Air at up to 8 bar drives this piston outward along a reamed 12 mm bore to swing a gripper jaw. Distances are from the bore's middle, where a second piston faces the other way and the air comes in between.

At rest the inner end stands at 0.2 mm. The jaw's cam, 5 mm in radius and 8 mm wide, touches the outer end at 9.0 mm, 1 mm above the axis. After 4.8 mm of travel the contact is 0.9 mm below the axis, and the jaw's tail leans out 18 degrees, with its lower part close to the piston.

The bore is whole up to 9.8 mm. From there a ramp and a jaw slot open its lower side, and the rest of the wall ends at 13.4 mm. The seal is a greased mini Y lip type, 9 x 12 x 2.1 mm, for a standard P9 housing. It must never leave the whole bore.

Only 9 to 14 N brings the piston back. We need 3,000 a year, and the shop makes no moulds.

Acetal slides easily in a reamed bore, which matters with so little force to bring the piston back. Turning it from rod needs no mould and leaves no parting line across the seal groove.

The diameter is 11.9 mm, and the skirt is 7.3 mm long, so the piston can cock by only about 0.8 degrees. At full travel the skirt ends at 13.1 mm, still inside the bore. The groove, 9 mm in diameter and 2.5 mm wide, sits near the inner end. At full travel it ends at 9.0 mm, 0.8 mm short of the ramp.

The crown has an 8 mm flat for the cam. Line contact at 90 N gives roughly 50 MPa, which acetal bears. Round the flat a 20 degree cone falls away. Without it the crown's lower edge would strike the leaning tail.

A 4 mm boss, 0.3 mm high, keeps a way open for the air if the two pistons meet.

The model, in build123d:

```python
"""Piston. Its origin is the middle of the inner end, at rest 0.2 mm from the bore's middle; z points outward along the bore."""

from math import radians, tan
from build123d import *

RAMP_ANGLE = 30
PISTON_D, PISTON_L = 11.9, 8.8
CROWN_D, CROWN_ANGLE = 8, 20  # flat for the cam, and a cone that clears the swinging tail
BOSS_D, BOSS_L = 4, 0.3  # keeps a way open for the air, should the pistons meet
GROOVE_D, GROOVE_W, GROOVE_START = 9, 2.5, 1.5  # JIS B 2401 housing P9, as mini Y seals take
PISTON_LEAD = 0.5
PISTON_NOSE_D = PISTON_D - 2 * PISTON_LEAD * tan(radians(RAMP_ANGLE))
CROWN_L = (PISTON_D - CROWN_D) / 2 * tan(radians(CROWN_ANGLE))

r = PISTON_D / 2
with BuildPart() as piston:
    with BuildSketch(Plane.XZ):
        Polygon((0, 0), (BOSS_D / 2, 0), (BOSS_D / 2 + BOSS_L, BOSS_L), (PISTON_NOSE_D / 2, BOSS_L), (r, BOSS_L + PISTON_LEAD),
                (r, PISTON_L - CROWN_L), (CROWN_D / 2, PISTON_L), (0, PISTON_L), align=None)
        with Locations((GROOVE_D / 2, GROOVE_START)):
            Rectangle(r, GROOVE_W, align=Align.MIN, mode=Mode.SUBTRACT)
    revolve(axis=Axis.Z)

result = piston.part
```
